- Rear shell of a toy robot's head; it holds the loudspeaker and limits how far the head turns.
- Positions in mm: x from the centre plane, v above the floor, z forward of the neck axis.
- Front shell: meets at z = 0. Its 4.8 posts stand 1 behind that plane at (±18.5, 305.6) and (0, 349.5) and take 2.3 screws.
- Loudspeaker: 28 across, facing backward at v = 324. A clamp bears on it 3.1 from its front rim and has 2.5 holes at (±19, 324).
- Torso: a 26.4 hole on the neck axis in a wall from v 297.8 to 299.4, split at z = 0. Under it are stop faces at x ±16, starting 11 behind the axis. The head should stop at 40 degrees.
- A rubber ring, 25.8 bore and 2.65 thick, lies on the torso's top and should brake the head.
- Ear plugs, 15.7, cross at v = 322.
- Visor: covers the front shell above its chin, where that shell's wall lies 1.8 further in than this one's, and meets this shell's rim at z = 0 from v 310.5 up. The ear plugs pin it.
- The 0.85 kg toy is lifted by its head.
- Make 60,000 yearly.

Sound, braking and turning stops all meet in this piece, so moulding them in saves separate parts. It is injection moulded in ABS with a 1.25 wall.

A round wall, 28.2 across inside and 29.6 outside at its rim, centres the loudspeaker. A second wall within it, from 24.3 to 25.7 across, ends at z = −21 and is the seat. A single stepped wall, 30.8 across, would be 3.3 thick behind the seat, over two and a half times the shell's wall, and would leave a sunk ring on the outside. The groove between the two walls runs down to the shell's inner face. It leaves them about 0.7 thick at the seat and 0.8 to 0.9 at the shell, some two thirds of the shell's own, so any sink stays faint. Nineteen 2 mm holes behind the loudspeaker open 60 mm² for the sound. Two posts for the clamp end at z = −18.1, 0.2 behind the face that it presses, so that the clamp bends onto it. Level with that face they would give no nip, and a post 0.1 too long would leave the loudspeaker loose to buzz.

The half neck has a 31 flange under the torso's wall, which carries the toy when it is lifted. The shell's underside squeezes the rubber ring by about 0.3, and that friction holds the head where it is set. An 8 wide lug reaches 20 behind the axis and meets the torso's stops at 40 degrees.

Three 4.9 wells sink the screw heads, and 4.95 recesses at the parting fit over the front shell's posts.

The model, in CadQuery:

```python
"""Head back."""

import math
import cadquery as cq

WALL = 1.6
THIN_WALL = 1.25  # of the curved skins of head, pads, arms, pelvis and thighs
DRAFT = 1.0
BOSS_DRAFT = 0.6
SKIN_DRAFT = 1.5
END_DRAFT = 0.8
DOME = 0.87  # under 1, a rounded end is fuller than an ellipse
FAR = 60  # beyond every skin
PILOT, CLEAR, WELL = 1.8, 2.5, 4.9
NUT_BOSS, WELL_BOSS, SPIGOT, WELL_FLOOR = 4.8, 7.4, 1, 3
SHORT_PILOT = 5.3
HEAD = [(300.9, -27.5, 27.5, 26), (307, -30, 30, 28.5), (314, -32, 32, 30), (326, -33.3, 33.3, 30.5), (360, -33, 33, 20)]
HEAD_FULLNESS = 2.2
HEAD_START, HEAD_END = (1.5, 0.96, 0.96), (35, 0.12, 0.12)
HELMET_INSET = 0.6
EAR_V = 322
EAR_BORE = 15.8
NECK_D = 26
NECK_FLANGE = 31
NECK_LUG = (4, 20)
HEAD_SCREWS = [(-18.5, 305.6), (18.5, 305.6), (0, 349.5)]
SPEAKER_V = 324
SPEAKER_Z = -21
SPEAKER_D = 28
SPEAKER_TRAY = 3.1
SPEAKER_SCREWS = [(-19, SPEAKER_V), (19, SPEAKER_V)]
TORSO_TOP = 299.4


def polar(r, angle):
    return r * math.cos(math.radians(angle)), r * math.sin(math.radians(angle))


def pegs(places, z0, z1, d, draft=BOSS_DRAFT):
    """Round posts of diameter d at z0, narrowing toward z1 by the draft."""
    height = abs(z1 - z0)
    if draft:
        post = cq.Solid.makeCone(d / 2, d / 2 - height * math.tan(math.radians(draft)), height)
    else:
        post = cq.Solid.makeCylinder(d / 2, height)
    planes = [cq.Plane((u, v, z0), (0.6, 0.8, 0), (0, 0, z1 - z0)) for u, v in places]
    return cq.Workplane(obj=cq.Compound.makeCompound([post.moved(cq.Location(plane)) for plane in planes]))


def section(v, u0, u1, deep, past, lean, tilt):
    """Half a full-bodied ellipse on the parting, its flanks run on past it. They lean in, and its plane tilts, for draft."""
    middle, half = (u0 + u1) / 2, (u1 - u0) / 2
    lean = min(lean, 0.6 * half / deep)
    fine = []
    for k in range(241):
        c, z = math.cos(k * math.pi / 240), deep * math.sin(k * math.pi / 240) ** (2 / HEAD_FULLNESS) if 0 < k < 240 else -past
        fine.append((middle + (half - lean * z) * math.copysign(abs(c) ** (2 / HEAD_FULLNESS), c), z))
    run = [0]
    for a, b in zip(fine, fine[1:]):
        run.append(run[-1] + math.dist(a, b))
    flat = [fine[0]]
    for k in range(1, 12):
        s = run[-1] * k / 12
        i = sum(r <= s for r in run) - 1
        t = (s - run[i]) / (run[i + 1] - run[i])
        flat.append(tuple(p + (q - p) * t for p, q in zip(fine[i], fine[i + 1])))
    flat.append(fine[-1])
    points = [cq.Vector(u, v + tilt * z, -z) for u, z in flat]
    ways = [cq.Vector(-lean, tilt * up, -up).normalized() * (run[-1] / 12) for up in (1, -1)]
    curve = cq.Edge.makeSpline(points, tangents=ways, parameters=list(range(13)), scale=False)
    return cq.Wire.assembleEdges([curve, cq.Edge.makeLine(points[-1], points[0])])


def evened(rows, count):
    """Rows at even steps, on curves that pass through the given ones and never overshoot them."""
    steps = [math.hypot(b[0] - a[0], max(abs(q - p) for p, q in zip(a[1:], b[1:]))) for a, b in zip(rows, rows[1:])]
    rates = [[(q - p) / h for p, q in zip(a, b)] for a, b, h in zip(rows, rows[1:], steps)]
    slopes = [rates[0], *([2 * p * q / (p + q) if p * q > 0 else 0 for p, q in zip(a, b)] for a, b in zip(rates, rates[1:])), rates[-1]]
    out = []
    for i in range(count):
        s, k = i * sum(steps) / (count - 1), 0
        while k < len(steps) - 1 and s > steps[k]:
            s, k = s - steps[k], k + 1
        t, h = s / steps[k], steps[k]
        out.append([(1 + 2 * t) * (1 - t) ** 2 * a + t * (1 - t) ** 2 * h * p + t * t * (3 - 2 * t) * b + t * t * (t - 1) * h * q for a, b, p, q in zip(rows[k], rows[k + 1], slopes[k], slopes[k + 1])])
    return out


def rounded(rows, tip, length, width_left, depth_left):
    """The rows drawn in toward one tip, along a full quarter ellipse."""
    first, out = math.asin(min(width_left, depth_left, 0.35)), []
    for v, u0, u1, deep in rows:
        cosine = math.cos(first) * max(1 - abs(v - tip) / length, 0) ** (1 / DOME)
        gone = (1 - (1 - cosine**2) ** (DOME / 2)) / (1 - math.sin(first) ** DOME)
        narrower = (u1 - u0) / 2 * (1 - width_left) * gone
        out.append((v, u0 + narrower, u1 - narrower, deep * (1 - (1 - depth_left) * gone)))
    return out


def shrunk(rows, inset):
    """The rows of a skin that lies inset inside the given one: each of its three edges is the envelope of circles along the old edge."""
    v0, v1, out = rows[0][0] + inset, rows[-1][0] - inset, []
    for k in range(61):
        v = v0 + (v1 - v0) * (0.5 - 0.4995 * math.cos(math.pi * k / 60))
        near = [(r, math.sqrt(inset**2 - (r[0] - v) ** 2)) for r in rows if abs(r[0] - v) < inset]
        out.append((v, max(r[1] + d for r, d in near), min(r[2] - d for r, d in near), min(r[3] - d for r, d in near)))
    return out


def helmet(inset=0, past=0):
    """The solid back half of the helmet, moved inward by inset; a room reaches past the parting."""
    rows = evened(HEAD, 2000)
    rows = rounded(rounded(rows, rows[0][0], *HEAD_START), rows[-1][0], *HEAD_END)
    rows = evened(shrunk(rows, inset + HELMET_INSET), min(max(round((rows[-1][0] - rows[0][0]) / 3), 12), 26))
    sections = []
    for k, row in enumerate(rows):
        a, b = rows[max(k - 1, 0)], rows[min(k + 1, len(rows) - 1)]
        steep = min(math.hypot(1, max(abs(b[1] - a[1]), abs(b[2] - a[2])) / (b[0] - a[0])), 3)
        tilt = math.tan(math.radians(END_DRAFT)) * (1 - 2 * k / (len(rows) - 1))
        sections.append(section(*row, past + 1, math.tan(math.radians(SKIN_DRAFT)) * steep, tilt))
    beyond = cq.Workplane("XY", origin=(0, EAR_V, past)).box(2 * FAR, 2 * FAR, FAR, centered=(True, True, False))
    return cq.Workplane(obj=cq.Solid.makeLoft(sections)).cut(beyond)


# neck, its wide ends crowned for draft
top = TORSO_TOP - WALL - 0.2
crown = math.tan(math.radians(DRAFT))
low, high = top - 1.6 - NECK_FLANGE / 2 * crown, 304 + NECK_D / 2 * crown
neck = (
    cq.Workplane("XY")
    .polyline([(0, low), (2, low), (NECK_FLANGE / 2, top - 1.6), (NECK_FLANGE / 2, top - 0.05), (NECK_D / 2, top), (NECK_D / 2, 304), (2, high), (0, high)])
    .close()
    .revolve(180, (0, 0, 0), (0, 1, 0))
)

# stop lug
lug_length = NECK_LUG[1] - 12
narrowing = 2 * lug_length * math.tan(math.radians(BOSS_DRAFT))
lug = (
    cq.Workplane("XY", origin=(0, TORSO_TOP - 2.65, -12))
    .rect(2 * NECK_LUG[0], 1.3)
    .workplane(offset=-lug_length)
    .rect(2 * NECK_LUG[0] - narrowing, 1.3 - narrowing)
    .loft(ruled=True)
)

# head openings
neck_bore = cq.Workplane("XZ", origin=(0, 290, 0)).circle(NECK_D / 2 - WALL).extrude(-17)
ear_bore = cq.Workplane("YZ", origin=(0, EAR_V, 0)).circle(EAR_BORE / 2).extrude(40, both=True)

head = helmet().union(neck).union(lug)
head = head.cut(helmet(THIN_WALL, 1)).cut(neck_bore).cut(ear_bore)

centre, clamp = (0, SPEAKER_V), SPEAKER_Z + SPEAKER_TRAY - 0.2  # the clamp's posts end 0.2 behind the face that it presses, for nip
inside = helmet(THIN_WALL / 2, 6)  # reaches half way into the wall: ribs and bosses end there
rim = pegs([centre], SPEAKER_Z + 2, -FAR, SPEAKER_D + 1.6, -BOSS_DRAFT).cut(pegs([centre], 0, -FAR, SPEAKER_D + 0.64))  # centres the loudspeaker; 28.2 across at the seat
seat = pegs([centre], SPEAKER_Z, -FAR, SPEAKER_D - 2.3, -BOSS_DRAFT).cut(pegs([centre], 0, -FAR, SPEAKER_D - 3, DRAFT))  # stands free inside the rim, against sink
bosses = pegs(HEAD_SCREWS, 0, -FAR, WELL_BOSS, -BOSS_DRAFT)
speaker_posts = pegs(SPEAKER_SCREWS, clamp, -FAR, NUT_BOSS, -BOSS_DRAFT)
for part in (rim, seat, bosses, speaker_posts):
    head = head.union(part.intersect(inside))

grille = [(0, 0), *(polar(4.5, a) for a in range(0, 360, 60)), *(polar(9, a) for a in range(0, 360, 30))]
head = head.cut(pegs([(u, SPEAKER_V + v) for u, v in grille], SPEAKER_Z, -FAR, 2, 0))

# screw holes
head = (
    head.cut(pegs(HEAD_SCREWS, 0.5, -SPIGOT, NUT_BOSS + 0.15, 0))
    .cut(pegs(HEAD_SCREWS, 0, -(WELL_FLOOR + 1), CLEAR, 0))
    .cut(pegs(HEAD_SCREWS, -WELL_FLOOR, -FAR, WELL, -BOSS_DRAFT))
    .cut(pegs(SPEAKER_SCREWS, clamp, clamp - SHORT_PILOT, PILOT))
)

result = head
```
